Main shell of a pluggable copper network module; 300,000 a year. x runs back from the jack's face, z up from the lowest face (mm).

- Host cage: 14.0 x 8.95 inside, its floor at z = 1.9; stops the module at x = 17.5. Module ends at x = 65, open below from x = 54.6, 11.9 wide.
- RJ45 plug: opening 11.9 x 6.8 from z = 4.3; latch 6.3 wide, up to z = 12.4, its tab 4.06; caught at x = 2; 50 N pull.
- Board: 11.4 wide, 1.0 thick, a 1.1 notch in each edge at x = 21.5, underside at z = 4.15; enters through the jack carrying parts 3.2 tall, lifted 1.0.
- Jack insert with the contacts: comes in on the board and forms the plug's floor at z = 4.3; 9.4 wide, underside at z = 1.05 up to x = 3, rising to 2.93 at x = 8; from x = 8.1 to 11.2 it is 11.6 wide above z = 4.3 and reaches z = 9.5.
- Latch rocker: 1.4 stubs at x = 11, z = 1.2, 6.4 over their ends; 90 N rearwards.
- Spring plate: holds the stubs in from below; 11.6 wide, 0.2 thick, x = 9.5 to 13.4, underside at z = 0.3; two thread-forming screws M1.4 x 2 at x = 11, y = ±4.5.
- Handle: pivots at x = -3, z = 1.9 on two pressed 1.08 knurled pins.
- Shield fingers: 2.0 wide, through both sides at x = 25.7, z = 6.35.
- A separate lid closes the top behind x = 17.7; a countersunk M1.6 x 6 screw, head 3.0, holds it from below through the board at x = 31.7.
- Must conduct and shield.

This piece is jack housing, board tray and latch anchor at once, so I cast it in zinc by the hot-chamber process and plate it with copper and nickel. Slides core the jack and the space under the rear bar.

The nose is 13.2 tall and the shank behind it 13.61 wide at most, which leaves about 0.4 in the cage. Two rails under the nose end at x = 17.5 as the stop. A slot and a window in the roof leave two catches, 2.0 deep, for the plug's latch.

The lifted board's parts reach z = 9.35. The neck's ceiling is at 9.60 there, so its roof is only about 0.7 thick. Two locators, 0.8 high, then hold the board.

The rocker's seats are slots 1.6 wide, open below so that it drops in. Each bears 45 N on about 1.4 x 0.9, or 36 MPa. The lugs are 1.1 thick, with 1.0 holes drilled for the press fit. The side windows run up to the seam and are the weakest section.

The model, in CadQuery:

```python
"""Body."""

import cadquery as cq
from math import radians, tan

DRAFT = 0.6
LEAN = tan(radians(DRAFT))
LENGTH, SFP_W, SFP_H = 65, 13.55, 8.55
BELLY = 1.9
TOP = BELLY + SFP_H
STOP_X = LENGTH - 47.5
OPEN_X, OPEN_W = LENGTH - 10.4, 11.9
POST_X = LENGTH - 45
POST_L = 2.6
POST_W = 2.65
CARD_T = 1
CARD_W = 9.2
CARD_Z = BELLY + 2.25  # the card's lower face, which puts its middle in the host connector's slot
CARD_TOP = CARD_Z + CARD_T
JACK_W, JACK_H, JACK_Z = 11.9, 6.8, 4.3
LATCH_W, LATCH_H, TAB_W = 6.3, 8.1, 4.06
CATCH_X = 2
PLUG_ROOM = 6.1
PLUG_X = CATCH_X + PLUG_ROOM
NOSE_H, NOSE_L, CHIN_L = 13.2, 14.5, 14
WINDOW_X, WINDOW_W, WINDOW_H = 5.6, 6.9, 1.2
NECK_X = 15.9
NECK_Z = 10.3
STEP_X = 32.7
STEP_W = 0.1
SEAM_Z = 9.1
RAMP_X = 60.7
SEAM_END_Z = 8.3
BAR_X, BAR_Z, BAR_TOP = 64.2, 8.5, 9.4
SCOOP_R, SCOOP_DEPTH, SCOOP_Z, LEAD_IN = 10, 0.3, 5.7, 1.1
WALL, EDGE_R, CAST_R, GAP, PLAY = 0.8, 0.4, 0.3, 0.05, 0.1
HORN_L, HORN_W, HORN_H, HORN_R, HORN_Y, HORN_Z = 2.6, 2.5, 1.4, 0.5, 4.65, 12.2
RIDGE_H, RIDGE_RAMP, RIDGE_W = 0.2, 0.3, 0.6
PIVOT_X, PIVOT_Z, LUG_R, LUG_Y, LUG_W = -3, 1.9, 1.5, 5.4, 1.1
SLOT_X = 25.7
SLOT_L = 6.5
TAB_L, KEY_W, KEY_X = 8.3, 2.6, 16.5
FLOOR_X, FLOOR_Z, FLOOR_W = 23.5, 2.55, 10
SILL_Z, SILL_W, SILL_X, DIP_X, DIP_Z = 2.85, 9.6, 8, 3, 1
MOUTH_Z, NECK_WALL = 3.55, 0.6  # the magnetics pass under the neck's roof on their way in
RAIL_W, TIE_Z, TIE_END, HEEL_STOP_W, HEEL_STOP_Z = 10.4, 2.3, 11.6, 1.2, 0.75
KEEL = [(0, 0), (CHIN_L, 0), (CHIN_L + 0.3, BELLY), (LENGTH - LEAD_IN, BELLY), (LENGTH, BELLY + LEAD_IN)]
TRACK_ROOM = 0.2
SCREW_X = 31.7
SCREW_HEAD = 3
SEAT_D = 4
SCREW_Z = BELLY + 0.5  # the countersink is recessed, so that the screw grips 2 d of the lid
PLATE_PILOT_D = 1.28
BAIL_SEAT = 1.6
LIP_X = -2.1
EAR_Y = 4.7
EAR_R = 1.05
DIMPLE_X = 1.2
DIMPLE_D = 0.5
PIN_HOLE = 1
ROCKER_X = 11
ROCKER_Z = 1.2
ROCKER_W = 4.4
ROCKER_TOE, ROCKER_TIP, PADDLE_X, PADDLE_W, END_PLAY = PIVOT_X + LIP_X, POST_X + POST_L, 16.3, 7.2, 0.3
STUB_D, STUB_SPAN, STUB_PLAY = 1.4, 6.4, 0.15
PLATE_T = 0.2
PLATE_Z = 0.3
PLATE_W = 11.6
PLATE_FRONT = 9.5
PLATE_REAR = 13.4
PLATE_PLAY = 0.2
PLATE_SCREW_Y = 4.5
FINGER_W = 2
FINGER_Z = TOP - 4.1
BOARD_X = 11.2
BOARD_W = 11.4
BOARD_HOLE = 1.8
LOCATOR_X = 21.5
PEG_Y = 5.3
PEG_D = 1
PEG_H = 0.8
INSERT_X = 0.1
INSERT_SOLE = [(INSERT_X, DIP_Z + GAP), (DIP_X, DIP_Z + GAP), *[(x, SILL_Z + x * LEAN) for x in (SILL_X, BOARD_X)]]


def across(points, width, y=0):
    """Extrudes a side view (x, z) to both sides of y."""
    return cq.Workplane("XZ", origin=(0, y + width / 2, 0)).polyline(points).close().extrude(width)


def block(x0, x1, width, z0, z1, y=0):
    return across([(x0, z0), (x1, z0), (x1, z1), (x0, z1)], width, y)


def along(x0, x1, low_w, high_w, z0, z1):
    """Extrudes a trapezoid from x0 to x1, low_w wide at z0 and high_w wide at z1."""
    points = [(-low_w / 2, z0), (low_w / 2, z0), (high_w / 2, z1), (-high_w / 2, z1)]
    return cq.Workplane("YZ", origin=(x0, 0, 0)).polyline(points).close().extrude(x1 - x0)


def plan(half):
    """A view from above, from its half outline (x, y)."""
    return cq.Workplane("XY").polyline([(x, -y) for x, y in half] + half[::-1]).close()


def rocker_plan(side=0, end=0):
    """The arm widens to a paddle, which carries the pull on the post; with play, this is the rocker's channel."""
    arm, paddle = ROCKER_W / 2 + side, PADDLE_W / 2 + side
    return plan([(ROCKER_TOE, arm), (CHIN_L + END_PLAY - end, arm), (PADDLE_X - end, paddle), (POST_X + 1 + end, paddle),
                 (ROCKER_TIP + end, POST_W / 2 + side)])


def cut_jack_room(part):
    """Drafted pockets for plug, board, plug's latch and insert; their sizes hold at the plug's stop."""
    grow = 2 * PLUG_X * LEAN
    for width, z0, z1, depth in ((JACK_W, MOUTH_Z, JACK_Z + JACK_H, CHIN_L),
                                 (JACK_W, CARD_Z - 2 * GAP, NECK_Z - NECK_WALL, STOP_X),
                                 (LATCH_W, JACK_Z, JACK_Z + LATCH_H, NOSE_L - WALL),
                                 (SILL_W, SILL_Z + grow / 2, CARD_TOP, STOP_X)):
        mouth = cq.Sketch().rect(width + grow, z1 - z0 + grow).vertices().fillet(CAST_R)
        part = part.cut(
            cq.Workplane("YZ", origin=(0, 0, (z0 + z1) / 2)).placeSketch(mouth).extrude(depth, taper=DRAFT)
        )
    # The sill dips toward the mouth, under the contacts' hairpins
    return part.cut(across([(0, DIP_Z), (DIP_X, DIP_Z), INSERT_SOLE[2], (SILL_X, CARD_Z), (0, CARD_Z)], SILL_W))


def shell_outline():
    """The shell's drafted sides, which step in behind the EMI fingers."""
    taper = 2 * NOSE_H * LEAN
    front_w = SFP_W + STEP_W
    return along(0, STEP_X, front_w, front_w - taper, 0, NOSE_H).union(
        along(STEP_X, LENGTH, SFP_W, SFP_W - taper, 0, NOSE_H)
    )


def side_tab(gap):
    """Side view of the lid's tab over a side finger."""
    root, tip, z = TAB_L / 2 - gap, SLOT_L / 2 - gap, FINGER_Z + FINGER_W / 2 + PLAY
    return [(SLOT_X - root, SEAM_Z), (SLOT_X - tip, z), (SLOT_X + tip, z), (SLOT_X + root, SEAM_Z)]


# Nose, shank and rear bar
body = across([*KEEL, (LENGTH, BAR_TOP), (BAR_X, BAR_TOP), (BAR_X, SEAM_END_Z), (RAMP_X, SEAM_Z), (STOP_X, SEAM_Z),
               (STOP_X, NECK_Z), (NECK_X, NECK_Z), (NOSE_L, NOSE_H), (0, NOSE_H)], 2 * SFP_W)
body = body.intersect(shell_outline())
body = body.edges("|X and >Z").fillet(EDGE_R)
body = body.edges("|Y").filter(lambda e: abs(e.Center().z - BAR_TOP) < 1e-3).fillet(CAST_R)
body = body.cut(
    cq.Workplane("XZ", origin=(LENGTH + SCOOP_R - SCOOP_DEPTH, SFP_W, SCOOP_Z)).circle(SCOOP_R).extrude(2 * SFP_W)
)

# Trough with ledges for the board, open underneath for the host's connector
body = body.cut(along(STOP_X, BAR_X, OPEN_W, OPEN_W + 2 * NOSE_H * LEAN, CARD_Z, CARD_Z + NOSE_H))
floor_low_w = FLOOR_W - 2 * (CARD_Z - FLOOR_Z) * tan(radians(3))
floor = along(FLOOR_X, OPEN_X - WALL, floor_low_w, FLOOR_W, FLOOR_Z, CARD_Z)
body = body.cut(floor.edges("|X and <Z").fillet(CAST_R))
body = body.cut(block(OPEN_X - WALL, OPEN_X, CARD_W, CARD_Z - TRACK_ROOM, CARD_Z))
for s in (-1, 1):  # ribs that centre the card edge, and locators in the board's notches
    body = body.union(
        block(OPEN_X - WALL, OPEN_X, WALL, CARD_Z, CARD_TOP - 2 * PLAY, y=s * (BOARD_W / 2 + PLAY + WALL / 2))
    )
    body = body.union(
        cq.Workplane("XY", origin=(LOCATOR_X, s * (PEG_Y + PEG_D / 4), CARD_Z))
        .slot2D(1.5 * PEG_D, PEG_D, 90)
        .extrude(PEG_H)
    )
body = body.cut(block(OPEN_X, BAR_X, OPEN_W, 0, CARD_Z))
body = body.cut(block(BAR_X, LENGTH, OPEN_W, 0, BAR_Z))

# RJ45 jack; the roof's slot and window leave the two catches for the plug's latch
body = cut_jack_room(body)
body = body.cut(block(0, CATCH_X, TAB_W, JACK_Z, NOSE_H))
window_low_w = WINDOW_W - 2 * WINDOW_H * tan(radians(15))
body = body.cut(along(CATCH_X, WINDOW_X, window_low_w, WINDOW_W, NOSE_H - WINDOW_H, NOSE_H))

# Seats of the lid's key and tabs, and the windows of the side fingers
body = body.cut(block(KEY_X, STOP_X, KEY_W + 2 * PLAY, SEAM_Z, NECK_Z))
body = body.cut(across(side_tab(0), 2 * SFP_W))
body = body.cut(
    block(SLOT_X - SLOT_L / 2, SLOT_X + SLOT_L / 2, 2 * SFP_W, FINGER_Z - FINGER_W / 2 - PLAY - GAP, SEAM_Z)
)

# Rails that stop against the cage, the rocker's channel with a tie across it, its seats, and the plate's recess
body = body.union(block(PLATE_REAR, STOP_X, RAIL_W, 0, BELLY))
body = body.cut(rocker_plan(PLAY, END_PLAY).extrude(CARD_Z))
body = body.union(
    across([(SILL_X, TIE_Z), (TIE_END, TIE_Z), (TIE_END, SILL_Z + TIE_END * LEAN), INSERT_SOLE[2]], ROCKER_W + 2 * WALL)
)
body = body.cut(
    block(PLATE_FRONT - PLATE_PLAY, PLATE_REAR + PLATE_PLAY, PLATE_W + 2 * PLATE_PLAY, 0, PLATE_Z + PLATE_T)
)
body = body.cut(
    cq.Workplane("XZ", origin=(ROCKER_X, STUB_SPAN / 2 + PLAY, 0))
    .slot2D(2 * (ROCKER_Z + STUB_D / 2 + STUB_PLAY), STUB_D + 2 * PLAY, 90)
    .extrude(STUB_SPAN + 2 * PLAY)
)
body = body.cut(
    cq.Workplane("XY", origin=(ROCKER_X, 0, 0))
    .pushPoints([(0, -PLATE_SCREW_Y), (0, PLATE_SCREW_Y)])
    .circle(PLATE_PILOT_D / 2)
    .extrude(CARD_Z)
)

# Boss under the board, countersunk for the lid's screw
boss = cq.Solid.makeCone(SEAT_D / 2 + CAST_R, SEAT_D / 2, CARD_Z - BELLY, cq.Vector(SCREW_X, 0, BELLY))
body = body.union(cq.Workplane(obj=boss))
hole_r, sink_r = BOARD_HOLE / 2, SCREW_HEAD / 2 + GAP
screw_top = SCREW_Z + CARD_Z - BELLY
body = body.cut(
    cq.Workplane("XZ", origin=(SCREW_X, 0, 0))
    .polyline([(0, 0), (sink_r, 0), (sink_r, SCREW_Z), (hole_r, SCREW_Z + sink_r - hole_r), (hole_r, screw_top),
               (0, screw_top)])
    .close()
    .revolve(360, (0, 0, 0), (0, 1, 0))
)

# The bail's lugs, the stops for its crossbar and its heels, and the horns that its arms snap over
for s in (-1, 1):
    lug = (
        cq.Workplane("XZ", origin=(PIVOT_X, s * LUG_Y + LUG_W / 2, PIVOT_Z))
        .moveTo(-PIVOT_X, LUG_R)
        .lineTo(0, LUG_R)
        .threePointArc((-LUG_R, 0), (0, -LUG_R))
        .lineTo(-PIVOT_X, -LUG_R)
        .close()
        .moveTo(0, 0)
        .circle(PIN_HOLE / 2)
        .extrude(LUG_W)
    )
    body = body.union(lug)
    body = body.union(block(PIVOT_X + EAR_R, 0, LUG_W, 0, PIVOT_Z + BAIL_SEAT, y=s * LUG_Y))
    body = body.union(block(PIVOT_X + EAR_R, 0, HEEL_STOP_W, 0, HEEL_STOP_Z, y=s * EAR_Y))
    horn = (
        cq.Workplane("XY", origin=(-HORN_L / 2, s * HORN_Y, HORN_Z))
        .box(HORN_L, HORN_W, HORN_H)
        .edges("|Y and <X")
        .fillet(HORN_R)
    )
    body = body.union(horn)
    # Ridge just ahead of the arm's dimple, which takes about 7 N at the grips to pass
    ridge = (
        cq.Workplane("XY", origin=(PIVOT_X + DIMPLE_X - DIMPLE_D / 2, s * (HORN_Y + HORN_W / 2), HORN_Z - RIDGE_W / 2))
        .polyline([(0, 0), (-RIDGE_RAMP, s * RIDGE_H), (GAP - 2 * RIDGE_RAMP, 0)])
        .close()
        .extrude(RIDGE_W)
    )
    body = body.union(ridge)

result = body
```
